In a toy bird, two of these gears mesh side by side and turn opposite ways at 20 rev/s. Each drives one wing rocker through a rod. Both must be the same part, yet their cranks must stay mirror images. Heights are from the gear's back face.

- Twin's axis: 12 mm away; module 0.3, pressure angle 20°.
- Driving pinion: nylon, 9 teeth, shift +0.3, at 7.4 mm, covering −0.4 to 2.5 mm.
- Shaft: a steel pin with a 1.5 mm journal that ends at height 0, and a knurled tip 1.2 mm thick and 2.9 mm long.
- Rod: its pin's axis is 2.1 mm from the gear's. That pin has a 1.0 mm knurled tip, 3 mm long, whose shoulder must seat at 3.3 mm. The rod lies from 3.45 to 4.65 mm.
- Loads: 7 N from the rod in flight; 20 N and 42 mNm for an instant if a wing is held at mid stroke.
- 400,000 a year, greased.

Two equal gears 12 mm apart at module 0.3 have 40 teeth each. For one moulding to serve both sides, the teeth are turned a quarter pitch, 2.25°, from the crank's line. Then mirrored cranks still mesh.

Acetal is moulded accurately and slides well on the nylon pinion. Against its twin it runs acetal on acetal, so the grease matters.

The teeth are 2 mm wide on a web of 0.9 mm with three holes, to save mass. A solid arm 3 mm thick joins the shaft to the rod's boss and leaves 1.0 mm between the two press bores. These are 0.01 mm under the pins' tips.

The boss is 2.5 mm across and rises to 3.3 mm. At 20 N the rod pulls 1.05 mm above the arm: 21 N mm on 1.5 mm³, or 14 MPa.

The part in CadQuery (millimetres):

```python
"""Crank gear."""

import math
import cadquery as cq

MODULE, PRESSURE_ANGLE, BACKLASH = 0.3, 20, 0.03
CRANK_TEETH = 40
TIP_CUT = 0.1
CRANK_X = MODULE * CRANK_TEETH / 2
PIN_PLAY = 0.3  # each pin's journal is so much longer than what it holds, which may scatter, and swell if it is nylon
CRANK_Z, CRANK_T, CRANK_WEB, CRANK_RIM, CRANK_ARM_T, CRANK_HOLE_D, CRANK_HOLE_R = -0.45, 2, 0.9, 1.3, 3, 2, 3.1
BOSS_END = -7.2
PRESS_FIT = -0.01
MOUTH = 0.1
ROD_Z = 3
ROD_T = 1.2
EYE_D = 3
PIN_BOSS_D = 2.5
ROD_PIN = (1.4, ROD_T + PIN_PLAY, 1, 3)
GEAR_PIN = (1.5, CRANK_Z - BOSS_END + PIN_PLAY / 2, 1.2, 2.9)
THROW = 2.1


def polar(radius, degrees):
    return (radius * math.cos(math.radians(degrees)), radius * math.sin(math.radians(degrees)))


TOOTH_PHASE = 90 / CRANK_TEETH  # a quarter pitch lets two like gears mesh with mirrored cranks


def gear_outline(teeth, shift=0, phase=0):
    """An involute spur gear with a tooth at `phase`; small pinions have their tips cut back."""
    pressure = math.radians(PRESSURE_ANGLE)
    pitch = MODULE * teeth / 2
    base, root, tip = pitch * math.cos(pressure), pitch - MODULE * (1.25 - shift), pitch + MODULE * (1 + shift - (TIP_CUT if shift > 0 else 0))

    def half(radius):
        roll = math.acos(min(base / radius, 1))
        return math.degrees((math.pi / 2 + 2 * shift * math.tan(pressure) - BACKLASH / MODULE) / teeth + math.tan(pressure) - pressure - math.tan(roll) + roll)

    radii = (root, (max(root, base) + tip) / 2, tip)
    outline = cq.Workplane("XY").moveTo(*polar(root, phase - half(root)))
    for k in range(teeth):
        at = phase + 360 * k / teeth
        rise, fall = ([polar(r, at + way * half(r)) for r in radii] for way in (-1, 1))
        outline = (
            outline.threePointArc(rise[1], rise[2])
            .lineTo(*fall[2])
            .threePointArc(fall[1], fall[0])
            .lineTo(*polar(root, at + 360 / teeth - half(root)))
        )
    return outline.close()


def bore(diameter, depth):
    """A hole down from z = 0, with a chamfered mouth."""
    r = diameter / 2
    return (
        cq.Workplane("XZ")
        .polyline([(0, -depth), (r, -depth), (r, -MOUTH), (r + MOUTH, 0), (0, 0)])
        .close()
        .revolve(360, (0, 0, 0), (0, 1, 0))
    )


def bore_up(diameter, depth):
    return bore(diameter, depth).mirror("XY")


top = ROD_Z - PIN_PLAY / 2 - CRANK_Z
recess = cq.Workplane("XY").workplane(offset=CRANK_WEB).circle(CRANK_X - CRANK_RIM).extrude(CRANK_T)
holes = cq.Workplane("XY").polarArray(CRANK_HOLE_R, 90, 180, 3).circle(CRANK_HOLE_D / 2).extrude(CRANK_T)
arm = cq.Workplane("XY").moveTo(THROW / 2, 0).slot2D(THROW + EYE_D, EYE_D).extrude(CRANK_ARM_T)
pin_boss = cq.Workplane("XY").moveTo(THROW, 0).circle(PIN_BOSS_D / 2).extrude(top)

result = (
    gear_outline(CRANK_TEETH, 0, TOOTH_PHASE)
    .extrude(CRANK_T)
    .cut(recess)
    .cut(holes)
    .union(arm)
    .union(pin_boss)
    .cut(bore_up(GEAR_PIN[2] + PRESS_FIT, top))
    .cut(bore(ROD_PIN[2] + PRESS_FIT, top).translate((THROW, 0, top)))
)
```
